This plate carries the gearmotor that drives one side of a mobile robot by chain. Four pillars hold it parallel to the chassis.

Datum: the gearhead's axis and front face; y ahead, z up, in mm.
- Gearhead: 80 across, with a pilot 50 across and 3 high, and four M6 threads on a 70 circle, on the y and z axes.
- Pillars, 14 across, on the plate's far side at (50, 34), (−48, 38), (−20, −56), (70, −23). Their M6 screws come from the gearhead's side.
- A sprocket hub, 42 across, begins 4 from the gearhead's face. The chain runs from 10 onward, out to 41 from the axis.
- The unit lifts out upward, past a frame tube at y = 85.
- Loads: 100 N m peak torque, 2.9 kN chain pull.
- 120 plates a year.

Between gearhead and chain there are 10 mm, and both plate and screw heads must fit in them. A 6 mm plate leaves 4 mm, too little for the 6 mm head of an M6 cap screw. So the gearhead's screws are countersunk, and 6 mm takes their 3.7 mm heads whole.

I laser cut the plate from S235 and bore the 50 mm register afterwards, since it sets the sprocket's place. The sprocket's hub turns inside the same bore, with 4 mm to spare all round.

The outline runs round the four pillar holes of 6.6 mm and ends at y = 83, so the unit passes the frame tube on its way out. The middle of the four pillars lies 13 mm ahead of the axis, so they don't share the load evenly. At worst the chain pulls backward and 56° down, on a line 46 mm from that middle, and turns the plate about it with 2.9 kN × 46 mm, some 134 N m. The pillar at (−48, 38) is the farthest out, at 73 mm, and takes most: some 620 N from the turning and 720 N from the pull, about 1.35 kN at peak. The plate is zinc plated.

The part in build123d (millimetres):

```python
"""Motor plate, in the robot's coordinates: the gearhead's axis runs along x at y = 160, z = 228, and its front face is at x = 111."""

from functools import cache
from typing import NamedTuple
from build123d import *

PLATE_T = 6
MOTOR_Y = 160
MOTOR_Z = 228
GEARHEAD_X = 111
GEARHEAD_PCD = 70
GEARHEAD_PILOT = 50
PILLARS = ((210, 262), (112, 266), (140, 172), (230, 205))
PITCH = {2: 0.4, 2.5: 0.45, 3: 0.5, 4: 0.7, 5: 0.8, 6: 1, 8: 1.25, 12: 1.75}
CLEAR = {2: 2.4, 2.5: 2.9, 3: 3.4, 4: 4.5, 5: 5.5, 6: 6.6, 8: 9}
HEADS = {  # thread: across the head, its height, the key
    "ISO4762": {2: (3.8, 2, 1.5), 2.5: (4.5, 2.5, 2), 3: (5.5, 3, 2.5), 4: (7, 4, 3), 5: (8.5, 5, 4), 6: (10, 6, 5), 8: (13, 8, 6)},
    "ISO7380": {2.5: (4.7, 1.4, 1.5), 3: (5.7, 1.65, 2), 4: (7.6, 2.2, 2.5), 5: (9.5, 2.75, 3)},
    "ISO10642": {3: (6.72, 1.86, 2), 4: (8.96, 2.48, 2.5), 6: (13.44, 3.72, 4), 8: (17.92, 4.96, 5)},
}
RIGHT = (1, 0, 0)
AHEAD = (0, 1, 0)
HERE = Location()


def facing(origin, z, x=None):
    return Plane(origin=origin, x_dir=x, z_dir=z).location


def circle_of(count, pcd, z, start=0):
    return [Rot(0, 0, start + 360 * k / count) * Pos(pcd / 2, 0, z) for k in range(count)]


def on_side(x, points):
    return [facing((x, y, z), RIGHT, AHEAD) for y, z in points]


def under(frame, places):
    return [frame * place for place in places]


def lifted(places, by, turn=HERE):
    return [place * Pos(0, 0, by) * turn for place in places]


class Holes(NamedTuple):
    """Like holes; each starts at its place and runs down that place's z."""

    places: list
    d: float
    depth: float
    kind: str = "drill"  # or tap, ream
    blind: bool = False
    sink: float = 0

    @property
    def drill_d(self):
        return round({"drill": self.d, "ream": self.d - 0.1, "tap": self.d - PITCH.get(self.d, 0) + 0.001}[self.kind], 2 if self.d < 3 else 1)

    @property
    def drill_depth(self):
        return self.depth + self.blind * {"drill": 0, "ream": 1, "tap": 3 * PITCH.get(self.d, 0)}[self.kind]


def sunk(places, thread, depth, d=None):
    return Holes(places, d or CLEAR[thread], depth, sink=HEADS["ISO10642"][thread][0] + 0.4)


def outline(points, plane=Plane.XY, r=0, inset=0):
    with BuildSketch(plane) as sketch:
        with BuildLine():
            clockwise = sum((b[0] - a[0]) * (b[1] + a[1]) for a, b in zip(points, [*points[1:], points[0]])) > 0
            Polyline(*(points[::-1] if clockwise else points), close=True)
        make_face()
        if inset:
            offset(amount=-inset, kind=Kind.INTERSECTION)
        if r > inset:
            fillet(sketch.vertices(), r - inset)
    return sketch.sketch


def prism(points, plane, start, end, r=0, inset=0, mode=Mode.ADD):
    extrude(outline(points, plane.offset(start), r, inset), end - start, dir=plane.z_dir, mode=mode)


def rod(d, z0, z1, places=(HERE,), mode=Mode.ADD):
    with Locations(*lifted(places, (z0 + z1) / 2)):
        Cylinder(d / 2, abs(z1 - z0), mode=mode)


def pierce(d, z0, z1, places=(HERE,)):
    rod(d, z0, z1, places, Mode.SUBTRACT)


def drill(*rows):
    for row in rows:
        pierce(row.d, 1, -row.depth - (not row.blind), row.places)
        if row.drill_depth > row.depth:
            pierce(row.drill_d, 0, -row.drill_depth, row.places)
            with Locations(*lifted(row.places, -row.drill_depth - 0.15 * row.drill_d)):
                Cone(0, row.drill_d / 2, 0.3 * row.drill_d, mode=Mode.SUBTRACT)
        if row.sink:
            with Locations(*lifted(row.places, 0.3)):
                Cone(row.d / 2 - 0.1, row.sink / 2 + 0.3, (row.sink - row.d) / 2 + 0.4, align=(Align.CENTER, Align.CENTER, Align.MAX), mode=Mode.SUBTRACT)


GEARHEAD_BOLTS = circle_of(4, GEARHEAD_PCD, 0, 0)
MOTOR_PLATE_OUTLINE = [(100, 278), (100, 200), (126, 160), (160, 160), (243, 192), (243, 225), (222, 278)]
MOTOR_PLATE_HOLES = [sunk(under(on_side(GEARHEAD_X + PLATE_T, [(MOTOR_Y, MOTOR_Z)])[0], GEARHEAD_BOLTS), 6, PLATE_T)]


@cache
def make_motor_plate():
    with BuildPart() as part:
        prism(MOTOR_PLATE_OUTLINE, Plane.YZ, GEARHEAD_X, GEARHEAD_X + PLATE_T, 10)
        for points, d in (([(MOTOR_Y, MOTOR_Z)], GEARHEAD_PILOT), (PILLARS, CLEAR[6])):
            drill(Holes(on_side(GEARHEAD_X + PLATE_T, points), d, PLATE_T))
        drill(*MOTOR_PLATE_HOLES)
    return part.part


result = make_motor_plate()
```
